The upper half of a toy robot's shoulder block, 200,000 a year, lets a child set the arm and must hold it against about 0.02 N m while the robot spins. From the shoulder's axis at the arm's middle (x along the arm, y across, z up from the joint with the lower half), a 2 mm pin lies along y; 5.2 mm trunnions end 6.3 mm out on both sides, with O-rings 5 x 1.5 at 7.1 mm; the upper arm's 8.2 mm journal lies along x with an O-ring 8 x 1 at 12.15 mm, its 11.3 mm flange faces outward at x = 10.1, and the arm itself starts at 14.15. A 2.2 mm screw comes from below at x = 4.5, the chest leaves a radius of 11.4 mm and 9.4 mm to each side, and its edge, which has to stop the arm at 65°, then lies parallel to the arm and 12 mm from the pin.

The journal's flange and the rings can only be laid in, so the block is split along the arm, and this ABS half closes over them.

Friction comes from squeezed rubber. The grooves are 7.6 mm across at the trunnions and 9.8 mm at the journal, which presses each ring to 80 % of its cord. The pin has a free bore of 2.2 mm and carries the load, so the rings only brake.

The end wall is 3.7 mm thick. That leaves the journal a land of 1.2 mm on each side of its ring, and gives the flange a broad face to pull on.

Half a disc, 22 mm across and 18.2 mm wide, turns inside the chest. On top of the block a bevelled plate rises to 12 mm and meets the chest's edge as the upper stop.

The screw's boss stands 1 mm past the joint and nests in the lower half, so the screw does not have to locate it.

The part in CadQuery (millimetres):

```python
"""Shoulder top."""

from math import radians, sqrt, tan
import cadquery as cq

DRAFT, SLIM = 1, 0.6
THIN = 1.1
PILOT, BOSS = 1.7, 4.6
NEST, LEAD_IN = 1, 0.3
PIN_FREE = 2.2
DISC = [(0, 9.1), (4, 9.1), (8, 8.7), (10.6, 7), (11, 5.5)]
BLOCK_L, BLOCK_HALF, BLOCK_TOP, BLOCK_PLATE, BLOCK_SCREW = 14, 7, 10.5, 12, 4.5
PLATE_HALF, PLATE_DRAFT = 5.2, 20
TRUNNION, TRUNNION_END, SHOULDER_RING_Y = 5.2, 6.3, 7.1
JOURNAL = 8.2
JOURNAL_L = 3.7
JOURNAL_PLAY = 0.25
SHOULDER_RING = (5, 1.5)
SWIVEL_RING = (8, 1)
SQUEEZED, GROOVE_W = 0.8, 1.3  # a ring's groove, in cords

UP = (0, 0, 1)
DOWN = (0, 0, -1)


def both_y(half):
    """An outline from its half at +y."""
    return half + [(x, -y) for x, y in reversed(half) if y]


def post(at, way, d, length, draft=SLIM):
    """A round post or hole that widens along its way."""
    end = d / 2 + length * tan(radians(draft))
    return cq.Workplane(obj=cq.Solid.makeCone(d / 2, end, length, cq.Vector(*at), cq.Vector(*way)))


def pilot(at, way, depth):
    """The tapered hole in which a screw cuts its thread."""
    return post(at, way, PILOT + 0.06, depth, -SLIM).union(post(at, way, PILOT + 2 * LEAD_IN, LEAD_IN, -45))


def limb_block(x0, x1, half, height, bevel, wall=0):
    """A block that is the same on both sides, with its long top edges bevelled. With a wall: the room inside it."""
    top = height - wall
    crest = half - bevel - wall * (sqrt(2) - 1)
    gable = (
        cq.Workplane("YZ")
        .polyline([(-crest - top, 0), (crest + top, 0), (crest, top), (-crest, top)])
        .close()
        .extrude(20, both=True)
    )
    return (
        cq.Workplane("XY")
        .center((x0 + x1) / 2, 0)
        .rect(x1 - x0 - 2 * wall, 2 * (half - wall))
        .extrude(top, taper=DRAFT)
        .intersect(gable)
    )


def disc(profile):
    """The upper half of a disc that turns about the pin."""
    return cq.Workplane("XY").polyline(both_y(profile)).close().revolve(180, (0, 0, 0), (0, -1, 0))


def ring_groove(plane, middle, shaft, ring):
    """The groove in a bore that squeezes an O-ring on its shaft"""
    return (
        cq.Workplane(plane, origin=middle)
        .circle(shaft / 2 + SQUEEZED * ring[1])
        .extrude(GROOVE_W * ring[1] / 2, both=True)
    )


SWIVEL_RING_X = BLOCK_L - JOURNAL_L / 2

height, at = BLOCK_TOP, (BLOCK_SCREW, 0, 0)
inside = (BLOCK_L - JOURNAL_L - 0.5, 0, 0)
floor, hub = TRUNNION_END - 0.2, TRUNNION / 2 + SQUEEZED * SHOULDER_RING[1] + THIN

# the block is centred on its pin
plate = (
    cq.Workplane("XY", origin=((2.5 + BLOCK_L - 0.5) / 2, 0, height))
    .rect(BLOCK_L - 0.5 - 2.5, 2 * PLATE_HALF)
    .extrude(BLOCK_PLATE - height, taper=PLATE_DRAFT)
)
skin = disc(DISC).union(limb_block(0, BLOCK_L, BLOCK_HALF + 0.1, height, 1.5)).union(plate)

# The room leaves the screw's boss and a hub around each trunnion
hub_y0, hub_y1, hub_h = floor - 1, 12, 13
spread = 2 * hub_h * tan(radians(SLIM))
hub_slab = (
    cq.Workplane("XY", origin=(0, (hub_y0 + hub_y1) / 2, -1))
    .rect(2 * hub, hub_y1 - hub_y0)
    .workplane(offset=hub_h)
    .rect(2 * hub + spread, hub_y1 - hub_y0 + spread)
    .loft(ruled=True)
)
room = (
    disc([(0, 7.5), (7.6, 7.5), (9.8, 6.05)])
    .union(limb_block(0, BLOCK_L - JOURNAL_L + THIN, BLOCK_HALF, height, 1.5, THIN))
    .cut(post(at, UP, BOSS, 12))
    .cut(hub_slab)
    .cut(hub_slab.mirror("XZ"))
)
part = skin.cut(room)

# The pin carries the arm. On each side a trunnion of the torso reaches into an O-ring
part = part.cut(cq.Workplane("XZ").circle(PIN_FREE / 2).extrude(10, both=True))
for side in (-1, 1):
    trunnion = cq.Workplane("XZ", origin=(0, side * floor, 0)).circle((TRUNNION + 0.4) / 2).extrude(-side * 5)
    part = part.cut(trunnion).cut(ring_groove("XZ", (0, side * SHOULDER_RING_Y, 0), TRUNNION, SHOULDER_RING))

# The swivel's journal runs on two lands, one on each side of its O-ring, and its flange bears on the whole wall
journal = cq.Workplane("YZ", origin=inside).circle((JOURNAL + JOURNAL_PLAY) / 2).extrude(5)
part = part.cut(journal).cut(ring_groove("YZ", (SWIVEL_RING_X, 0, 0), JOURNAL, SWIVEL_RING))

# The boss stands past the parting to nest in the other half
result = (
    part.union(post(at, DOWN, BOSS - 0.2, NEST, -SLIM))
    .cut(pilot((BLOCK_SCREW, 0, -NEST), UP, height - THIN + NEST))
)
```
